Air that dries out a vacuum pump, about 10 L/min, reaches it through a small line, and this tube is the line's last length, from a check valve to the fitting on the pump. Both take 6.35 mm tube in compression sockets 15 mm deep; their axes cross at a point 28 mm from the pump fitting's end and 46 mm from the check valve's end, and the line turns through 127° there. The rest of the line, 0.21 kg with its centre about 120 mm to the side of the pump fitting, hangs on this tube without a clamp, the air may be damp and at 5 to 40 °C, a 1.2 mm nozzle downstream sets the flow, and 1,000 tubes are needed a year.

The tube has to make a sharp turn in little length and also hold up the line. It is cut from 6.35 × 1.5 mm tube in 316L, which resists damp air, and bent once.

The bend radius is 12.7 mm on the centre line, twice the tube's diameter. At 127° the bend uses 25.4 mm of each leg, so it starts 2.6 mm clear of the pump fitting. With a 14 mm radius it would use 28.1 mm and begin inside the fitting, where the ferrule needs straight, round tube. The straight ends are 17.6 and 35.6 mm long, and each fills its 15 mm socket.

The 1.5 mm wall gives a section modulus of 23 mm³. The hanging line makes 0.21 kg × 9.81 × 0.12 m = 0.25 Nm, or 11 MPa. The bore that remains is 3.35 mm, with nearly eight times the area of the 1.2 mm nozzle, so the nozzle still sets the flow.

The part in FreeCAD (millimetres):

```python
"""Port tube. The origin is the centre of its end in the pump fitting, 15 mm inside that fitting; Z is up, as on the pump."""

import math

import FreeCAD as App
import Part
from FreeCAD import Vector

AXIS_HEIGHT, HEAD_Y = 200, 88
DUCT_Z = 57
PURGE_ANGLE = 120
PURGE_FACE = 136
TUBE_D, TUBE_WALL, TUBE_BEND, TUBE_SOCKET = 6.35, 1.5, 12.7, 15
PURGE_PAD = App.Placement(Vector(0, 0, 0), App.Rotation(Vector(0, 0, 1), PURGE_ANGLE)) * App.Placement(
    Vector(PURGE_FACE, 0, DUCT_Z), App.Rotation(Vector(0, 1, 0), 90)
)


def toward(origin, target, distance=0):
    way = (target - origin).normalize()
    return origin + way * distance


HEAD = App.Placement(Vector(0, HEAD_Y, AXIS_HEIGHT), App.Rotation(Vector(1, 0, 0), 90))
CONNECTOR_L = 25
CHECK_AT = 46
PURGE_PORT = (HEAD * PURGE_PAD).multVec(Vector(0, 0, 0))
RISER = (HEAD * PURGE_PAD).multVec(Vector(0, 0, 53))
LEFT_BEND = Vector(-13, -50, AXIS_HEIGHT + 127)
PORT_TUBE = [
    toward(PURGE_PORT, RISER, CONNECTOR_L - TUBE_SOCKET),
    RISER,
    toward(RISER, LEFT_BEND, CHECK_AT + TUBE_SOCKET),
]
start, corner, end = [p - PORT_TUBE[0] for p in PORT_TUBE]

# Centre line, with the corner rounded to the bend radius
way_in = (corner - start).normalize()
way_out = (end - corner).normalize()
half_turn = way_in.getAngle(way_out) / 2
setback = TUBE_BEND * math.tan(half_turn)
bend_start = corner - way_in * setback
bend_end = corner + way_out * setback
inward = (way_out - way_in).normalize()
bend_middle = corner + inward * (TUBE_BEND / math.cos(half_turn) - TUBE_BEND)

path = Part.Wire([
    Part.LineSegment(start, bend_start).toShape(),
    Part.Arc(bend_start, bend_middle, bend_end).toShape(),
    Part.LineSegment(bend_end, end).toShape(),
])


def sweep(radius):
    profile = Part.Wire([Part.makeCircle(radius, start, way_in)])
    return path.makePipeShell([profile], True, False)


tube = sweep(TUBE_D / 2).cut(sweep(TUBE_D / 2 - TUBE_WALL))

result = tube
Part.show(result)
```
